The driver stands on a step behind the console and needs something to hold while the machine moves. Design the rail. It runs straight across the machine through two upright bracket plates, each 4 mm thick, centred 270 mm left and right of the middle. Each has a 25.4 mm hole, and the holes are in line.

Allow for a person hanging on it at mid-span with 1,000 N. It is gripped with gloves, in the rain, all day. The console behind is 598 mm wide and nothing may stick out past it. Any end plugs it needs will be bought. One per machine, 60 a year.

A straight round bar between two holes needs no more than a length of tube: 25 × 2 mm S235, sawn to 560 mm, deburred, welded into the brackets and painted. At 25 mm it slips through the 25.4 mm holes and suits a gloved hand.

The load decides the wall. With 1,000 N in the middle of the 540 mm span, taken as simply supported, the moment is 135 N·m. The tube's section modulus is 770 mm³, so the stress is 175 MPa, under the 235 MPa yield. A 1.5 mm wall has about 610 mm³ and would reach 220 MPa, too close.

The ends stand 8 mm beyond the brackets' outer faces, which leaves room for a weld all round and for the plugs, and stays inside the console's width.

The part in build123d (millimetres):

```python
"""Hand rail."""

import math
from build123d import *

SIDE = Plane.XZ
RAIL_D = 25
RAIL_WALL = 2
RAIL_HALF = 280


def corner(before, at, after, r):
    """Where an arc of radius r leaves, halves and rejoins the corner at, and its centre."""
    a, b = (before - at).normalized(), (after - at).normalized()
    half = math.radians(a.get_angle(b)) / 2
    inward = (a + b).normalized()
    centre = at + inward * (r / math.sin(half))
    return at + a * (r / math.tan(half)), centre - inward * r, at + b * (r / math.tan(half)), centre


def outline(points):
    """A face through (x, y) corners; a third number rounds that corner."""
    spots = [Vector(*p[:2]) for p in points]
    runs = [corner(spots[k - 1], spots[k], spots[(k + 1) % len(spots)], p[2])[:3] if p[2:] else (spots[k],) for k, p in enumerate(points)]
    edges = []
    for run, following in zip(runs, runs[1:] + runs[:1]):
        if len(run) == 3:
            edges.append(Edge.make_three_point_arc(*run))
        if (following[0] - run[-1]).length > 1e-6:
            edges.append(Edge.make_line(run[-1], following[0]))
    face = Face(Wire(edges))
    return face if face.normal_at().Z > 0 else -face


def half_section(points):
    """The face to revolve about z, through (diameter, z) corners; a third number chamfers that corner."""
    spots, corners = [Vector(p[0] / 2, p[1]) for p in points], []
    for k, p in enumerate(points):
        ends = [spots[k] + (q - spots[k]).normalized() * p[2] for q in (spots[k - 1], spots[(k + 1) % len(spots)])] if p[2:] else [spots[k]]
        corners += [(v.X, v.Y) for v in ends]
    return SIDE * outline(corners)


def ring_section(bore, outside, z0, z1, edge=0.5):
    return half_section([(bore, z0, edge), (outside, z0, edge), (outside, z1, edge), (bore, z1, edge)])


with BuildPart() as part:
    revolve(ring_section(RAIL_D - 2 * RAIL_WALL, RAIL_D, -RAIL_HALF, RAIL_HALF, 0.1), Axis.Z)

result = part.part
```
